This is one long side of a rover's equipment box, 1,090 long and 270 high outside. Measure heights from the lower edge and lengths from the middle, rearward positive. The floor sheet is welded in at 65, and end walls of the same kind meet you at both corners.

Two covers close the top, a deck lid in front and a housing behind. Their sides stand 10 inside your outer face. They have skirts 2 thick that end 2 above the box's top, and the lid's sheet lies 21 above it, with foam tape to be squeezed to 2.5. M4 screws come through the skirts 10 above the top, at -480, -180, 120, 225, 355 and 485. Rain that enters the seam between the covers, at 177 to 178, lands on a foam seal and must get out again. The covers' facing ends, also 2 thick, stand on that seal across their whole width, from 175 to 177 and from 178 to 180. The seal lies at 265 on a cross beam that is welded to your inner face; its ears, from 173 to 182, reach out to 8 inside your outer face. It stands outdoors all year; five a year.

The rain sets the shape. If the covers merely sat on an edge, water would creep under them. So the 2 mm aluminium wall steps in by 13.2 at its top and rises again 18.5 inside the skirts. Water would have to climb that and, under the lid, pass the tape on its edge. The step also stiffens the long edge.

The gap to the skirts is 1.2, just enough for the 1 mm heads of rivet nuts. These are needed because 2 mm of sheet holds barely three turns of M4. Six holes take them.

A notch 9 wide, from 173 to 182, cuts through the upstand and into the ledge, so that the covers' ends can pass with 2 to spare on each side, and a seal there can lead the seam's water outside. The ends of the ledge are mitred to meet the end walls' ledges for welding. It is laser-cut, then folded over a narrow die because the two bends of the step lie so close.

The model, in CadQuery:

```python
"""Left wall. x runs forward from the middle, so the brief's lengths, rearward positive, change sign here."""

import cadquery as cq

RIVET_NUT_D = 6
SHEET = 2
STEP = 10
UPSTAND = 18.5
SCREW_UP = 10
COVER_GAP = 1.2
UPSTAND_IN = STEP + SHEET + COVER_GAP
BODY_L = 1090
BODY_H = 270
HOUSE_FRONT = 178
LID_REAR = HOUSE_FRONT - 1
LID_SCREWS = (-480, -180, 120)
HOUSE_SCREWS = (225, 355, 485)


def stepped_wall(length, height):
    """Outer face on z = 0, up along y. Its top steps in to an upstand that a lid fits over.
    The ledges meet in a mitre, and the corner's weld also fills the relief at the upstand's bend."""
    t, half, seam = SHEET, length / 2, 0.2
    near, far, end = 2 * t + seam, UPSTAND_IN - t - seam, half - UPSTAND_IN

    # The section of a folded sheet; the inside radius is the thickness.
    wall = (
        cq.Workplane("YZ")
        .moveTo(0, 0)
        .lineTo(height - 2 * t, 0)
        .tangentArcPoint((height, 2 * t), relative=False)
        .lineTo(height, UPSTAND_IN - t)
        .tangentArcPoint((height + t, UPSTAND_IN), relative=False)
        .lineTo(height + UPSTAND, UPSTAND_IN)
        .lineTo(height + UPSTAND, UPSTAND_IN + t)
        .lineTo(height + t, UPSTAND_IN + t)
        .tangentArcPoint((height - t, UPSTAND_IN - t), relative=False)
        .lineTo(height - t, 2 * t)
        .tangentArcPoint((height - 2 * t, t), relative=False)
        .lineTo(0, t)
        .close()
        .extrude(half, both=True)
    )

    mitre = [
        (half + 1, near),
        (half - near - seam, near),
        (half - far - seam, far),
        (end, far),
        (end, 2 * UPSTAND_IN),
        (half + 1, 2 * UPSTAND_IN),
    ]
    for s in (1, -1):
        corner = (
            cq.Workplane("XZ", origin=(0, height - near, 0))
            .polyline([(s * x, z) for x, z in mitre])
            .close()
            .extrude(-2 * UPSTAND)
        )
        wall = wall.cut(corner)
    return wall


rivet_nuts = (
    cq.Workplane("XY")
    .pushPoints([(-y, BODY_H + SCREW_UP) for y in LID_SCREWS + HOUSE_SCREWS])
    .circle(RIVET_NUT_D / 2)
    .extrude(2 * STEP)
)

notch = (
    cq.Workplane("XY")
    .box(HOUSE_FRONT - LID_REAR + 8, UPSTAND + 5, STEP + 2, centered=False)
    .translate((-(HOUSE_FRONT + 4), BODY_H - 5, STEP - 2))
)

result = stepped_wall(BODY_L, BODY_H).cut(rivet_nuts).cut(notch)
```
